Power electronics for a mobile robot stand on a shelf that slides into its cabinet fully loaded.

Datum: shelf centre, on top of the two ledges that carry it; x is the sliding direction.

- Ledges 15 mm wide run along x, inward from post faces at y = +228 and -232. The posts span 308 mm in x.
- Two M5 threads in the +y posts: x = ±134, 18 mm up.
- Units, 6.6 kg in all and up to 110 mm high, each held by two M4 screws from above:
  - x = -39: y = -212, -156, -143, -87
  - x = -69: y = -74, -24, -11, 39, 52, 102
  - x = -59: y = 115, 207
  - x = 81: y = -65, -3
  - x = 56: y = 12.5, 69.5
  - x = 66: y = 84, 206
- The next shelf is 180 mm higher.
- 60 a year.

The load is light, but the shelf spans about 430 mm between its ledges. A flat 2 mm steel sheet would sag some 1.6 mm under 65 N. Turning up a 28 mm flange on each edge brings that down to some 0.2 mm, nearly all of it in the sheet between the flanges, so 2 mm S235 is enough, laser cut and bent, then zinc plated.

The pan measures 304 x 456 mm. It bears against the posts on the +y side and has 4 mm of clearance on the other, so it slides in without jamming. It must be held against the +y posts on the way in, because the rivet nut at y = -212 hangs below the sheet and passes the ledge's edge by 2 mm at most. The +y flange has two 5.5 mm holes, 18 mm up, for the screws that lock it to the posts. The corners stay open, which saves welding.

Eighteen 6 mm holes take M4 rivet nuts. They give the thin sheet a usable thread, and a unit can be changed from above without reaching under the shelf.

CAD program (build123d, mm):

```python
"""Middle shelf."""

from types import SimpleNamespace as Sizes
from build123d import *

CLEAR = {3: 3.4, 4: 4.5, 5: 5.5, 6: 6.6, 8: 9, 10: 11}
RIVET = {4: Sizes(d=6, l=10, plain=4.5), 5: Sizes(d=7, l=12, plain=5)}  # rivet nuts: hole, length as set, and depth to the thread
SKIN = 2
TUBE = 40
INNER_X, OUTER_X, POST_Y = 222, 490, 250
FRAME_X = -(INNER_X + OUTER_X) / 2
SHELF = Sizes(l=304, w=456, h=28, screw=18, pitch=180)  # it slides on two runners, and is screwed to the far posts
SHELF.y = POST_Y - (TUBE + SHELF.w) / 2
CONTROLS_X, CONTROL_EAR = -460, 12
BACK_ROW = Sizes(x=-340, over=130, units=("DC converter", "Pre-charge unit", "Rescue battery"))  # their leads pass over the front row
CONTROLS = {
    "Arm controller": (0, [-68], 210, 270, 120, 7500,
                       "arm controller, DC-fed 48 V 25 A peak, 24 V logic, with safe stops SS1 and SS2, brake chopper, brake release input, CAN and Ethernet"),
    "Circuit protector": (0, [117], 110, 50, 100, 250, "electronic circuit protector 24 V, eight current-limiting channels of 1 to 4 A"),
    "Drive fuses": (0, [185], 80, 36, 70, 200, "fuse holder 58 V, three ways, with time-lag fuses of 20, 20 and 15 A"),
    "Wheel servo drive": (1, [-182, -113], 130, 44, 110, 800, "servo drive 48 V 30 A peak, CANopen, safe stop SS1 and torque off, encoder output, brake output and release input"),
    "Contactor": (1, [-47, 16, 79], 70, 38, 80, 450, "DC contactor 48 V 100 A, 24 V coil with suppressor, mirror contact"),
    "Fuse block": (1, [163], 90, 80, 60, 800, "fuse block 48 V with isolator, latching main relay, main fuse 80 A and branch fuses"),
    "DC converter": (1, [-32], 130, 50, 100, 900, "DC converter 48 V to 24 V, 240 W"),
    "Pre-charge unit": (1, [43], 80, 45, 70, 220, "pre-charge unit 48 V: resistor 10 Ohm 50 W and relay with 24 V coil and mirror contact"),
    "Rescue battery": (1, [147], 100, 110, 70, 1700, "buffer module 24 V 1.3 Ah, sealed lead battery with charger and 4 A fuse"),
    "Navigation computer": (2, [-128], 150, 150, 60, 1800, "fanless navigation computer 24 V 30 W with inertial unit"),
    "Safety controller": (2, [29], 110, 112, 76, 800, "modular safety controller 24 V, two channels, 32 inputs, 2 encoder inputs, 16 outputs, 2 relay outputs of 6 A"),
    "Wireless unit": (2, [156], 100, 92, 52, 500, "wireless client and five-port Ethernet switch 24 V 8 W, with power over Ethernet"),
}
DOWN = (Align.CENTER, Align.CENTER, Align.MAX)
Y = Vector(0, 1, 0)
Z = Vector(0, 0, 1)


def frame(origin, z_dir, x_dir=None):
    return Location(Plane(origin=origin, x_dir=x_dir, z_dir=z_dir))


def drilled(d, deep):
    Cylinder(d / 2, deep, align=DOWN, mode=Mode.SUBTRACT)


def folded(plane, t, radius, *corners):
    """The section of a sheet with square bends: corners lie on its middle line, and radius is the inside one."""
    middle = [Vector(corner) for corner in corners]
    lefts = [Z.cross(b - a).normalized() * t / 2 for a, b in zip(middle, middle[1:])]
    shifts = [lefts[0], *(a + b for a, b in zip(lefts, lefts[1:])), lefts[-1]]
    with BuildSketch(plane) as section:
        Polygon(*[p - s for p, s in zip(middle, shifts)], *[p + s for p, s in zip(middle, shifts)][::-1], align=None)
        for p, s, before, after in zip(middle[1:], shifts[1:], lefts, lefts[1:]):
            inward = s if before.cross(after).Z > 0 else -s
            fillet(section.vertices().sort_by_distance(p - inward)[0], radius + t)
            fillet(section.vertices().sort_by_distance(p + inward)[0], radius)
    return section.sketch


def pan(length, width, height, t=SKIN):
    """A sheet with four flanges turned up and open corners; its underside lies on z = 0."""
    with BuildPart() as sheet:
        for plane, span, across in ((Plane.XZ, length, width), (Plane.YZ, width, length)):
            side = (span - t) / 2
            extrude(folded(plane, t, t, (-side, height), (-side, t / 2), (side, t / 2), (side, height)), amount=across / 2 - 2.5 * t, both=True)
    return sheet.part


def control_x(name):
    return BACK_ROW.x if name in BACK_ROW.units else CONTROLS_X


def control_screws(name, y):
    """Two screws through the ears of a control unit, from the shelf's middle."""
    deep, wide = CONTROLS[name][2:4]
    return [Pos(control_x(name) - FRAME_X + deep / 2, y - SHELF.y + side * (wide + CONTROL_EAR) / 2, 0) for side in (-1, 1)]


def shelf_screws():
    return [frame((x * (OUTER_X - INNER_X) / 2, SHELF.w / 2 - SKIN, SHELF.screw), -Y) for x in (-1, 1)]


def shelf_holes(level):
    return [Pos(0, 0, SKIN) * p for name, unit in CONTROLS.items() if unit[0] == level for y in unit[1] for p in control_screws(name, y)]


level = 1

with BuildPart() as tray:
    add(pan(SHELF.l, SHELF.w, SHELF.h))
    with Locations(*shelf_screws()):
        drilled(CLEAR[5], SKIN)
    with Locations(*shelf_holes(level)):
        drilled(RIVET[4].d, SKIN)

result = tray.part
```
